- Turns a brake arm so that its roller presses on a coil of strap.
- Datum: the arm's horizontal pivot axis where it crosses the centreline of a vertical tube, 23.8 mm in diameter; forward is positive.
- Boss on the pivot: 15.9 mm outside, from 12.5 to 50.5 mm. A stop pin under the spring reaches 8 mm from the axis.
- Arm: 6.35 mm rod at 62 mm, straight for 102 mm from the axis. On a full coil it points 42 degrees below horizontal.
- Swing from there: 20 degrees up, 23 degrees down to the bare core.
- Wanted at the roller: 10 to 18 N from full coil to core. The lever is 203 mm when full and 183 mm at the core.
- Tube and arm offer no holes to hook into.
- Damp bays; 3,000 a year.

To keep the force even while the arm swings, the spring must be soft and well wound up. Nine turns of 3.2 mm spring wire at 21.6 mm mean diameter give about 1.7 N·m per radian. Wound 100 degrees on fitting, that is 3.0 N·m: 14 to 15 N on a full coil, and still about 12 N at the core.

With the arm fully up, the wire carries 3.6 N·m, or 1,100 MPa. Wire of 2.5 mm would see 2,300 MPa at that torque and fail.

The coil is 18.4 mm inside when fitted, which clears the boss by 2.5 mm on the diameter and the stop pin's ends by about 1 mm. Neither neighbour has a hole, so both ends are hooks: one passes beside the tube and round its back, the other goes over the arm 96 mm out.

The spring is cold coiled, stress relieved and zinc-flake coated, which avoids the hydrogen of electroplating.

The part in FreeCAD (millimetres):

```python
"""Spring."""

import FreeCAD as App
import Part
from FreeCAD import Vector
from math import acos, cos, degrees, radians, sin, tan

TUBE_D = 23.812
TUBE_X = 161
REEL_Z = 362
COIL_D = 580
PIVOT_Z = 683
ARM_D = 6.35
ARM_AT = 62
ARM_UPPER = 105
ARM_LOWER = 107
ARM_CRANK = 34
ROLLER_D = 23
WIRE_D, SPRING_R, SPRING_PITCH, SPRING_TURNS, SPRING_AT = 3.2, 10.8, 3.6, 9, 13.7
TUBE_LEG_ANGLE, TUBE_HOOK_DROP, HOOK_R, ARM_HOOK = 60, 10, 6, 96


def polar(length, angle):
    """Vector in the xy plane, with its angle from x in degrees."""
    return Vector(length * cos(radians(angle)), length * sin(radians(angle)), 0)


ARM_END = polar(ARM_UPPER, 0) + polar(ARM_LOWER, -ARM_CRANK)
TO_REEL = Vector(-TUBE_X, REEL_Z - PIVOT_Z, 0)
ARM_SWING = degrees(acos((TO_REEL.Length ** 2 + ARM_END.Length ** 2 - (COIL_D + ROLLER_D) ** 2 / 4) / (2 * TO_REEL.Length * ARM_END.Length)))
ARM_ANGLE = ARM_SWING - degrees(ARM_END.getAngle(TO_REEL))


def rounded_polyline(points, radius):
    """Edges of an open polyline in space with its corners rounded."""
    edges = []
    at = points[0]
    for corner, following in zip(points[1:-1], points[2:]):
        before = (corner - at).normalize()
        after = (following - corner).normalize()
        half_turn = before.getAngle(after) / 2
        trim = radius * tan(half_turn)
        arc_start, arc_end = corner - before * trim, corner + after * trim
        inward = (after - before).normalize()
        arc_middle = corner + inward * (radius / cos(half_turn) - radius)
        edges.append(Part.makeLine(at, arc_start))
        edges.append(Part.Arc(arc_start, arc_middle, arc_end).toShape())
        at = arc_end
    edges.append(Part.makeLine(at, points[-1]))
    return edges


def spring_path():
    """Hook round the tube, coils about the pivot (z), hook over the arm, which lies along x."""
    wind = 360 * SPRING_TURNS + 180 + ARM_ANGLE - TUBE_LEG_ANGLE
    right, up = polar(1, -ARM_ANGLE), polar(1, 90 - ARM_ANGLE)
    reach = (TUBE_D + WIRE_D) / 2
    helix = Part.makeHelix(SPRING_PITCH, SPRING_PITCH * wind / 360, SPRING_R)
    helix.Placement = App.Placement(Vector(0, 0, SPRING_AT), App.Rotation(Vector(0, 0, 1), -90 - wind))
    coils = helix.Edges[0]
    start, end = coils.Vertexes[0].Point, coils.Vertexes[-1].Point
    leg = polar(1, TUBE_LEG_ANGLE - ARM_ANGLE)
    front = start + leg * ((reach - start.dot(right)) / leg.dot(right))
    back = Vector(front.x, front.y, -reach) - up * TUBE_HOOK_DROP
    crest = (ARM_D + WIRE_D) / 2 - HOOK_R

    tube_hook = rounded_polyline([back - right * reach, back, front, start], 1.5 * HOOK_R)
    hook_start = Vector(ARM_HOOK, crest, ARM_AT + HOOK_R)
    hook_end = Vector(ARM_HOOK, crest, ARM_AT - HOOK_R)
    rise = rounded_polyline(
        [
            end,
            end + Vector(2 * HOOK_R, 0, 0),
            Vector(ARM_HOOK, crest - HOOK_R - 1, ARM_AT + HOOK_R),
            hook_start,
        ],
        HOOK_R,
    )
    hook = Part.Arc(hook_start, Vector(ARM_HOOK, crest + HOOK_R, ARM_AT), hook_end).toShape()
    tail = Part.makeLine(hook_end, hook_end - Vector(0, HOOK_R, 0))
    return Part.Wire([*tube_hook, coils, *rise, hook, tail])


path = spring_path()
first = path.Edges[0]
profile = Part.Circle(first.valueAt(first.FirstParameter), first.tangentAt(first.FirstParameter), WIRE_D / 2)
result = path.makePipeShell([Part.Wire(profile.toShape())], True, True)
Part.show(result)
```
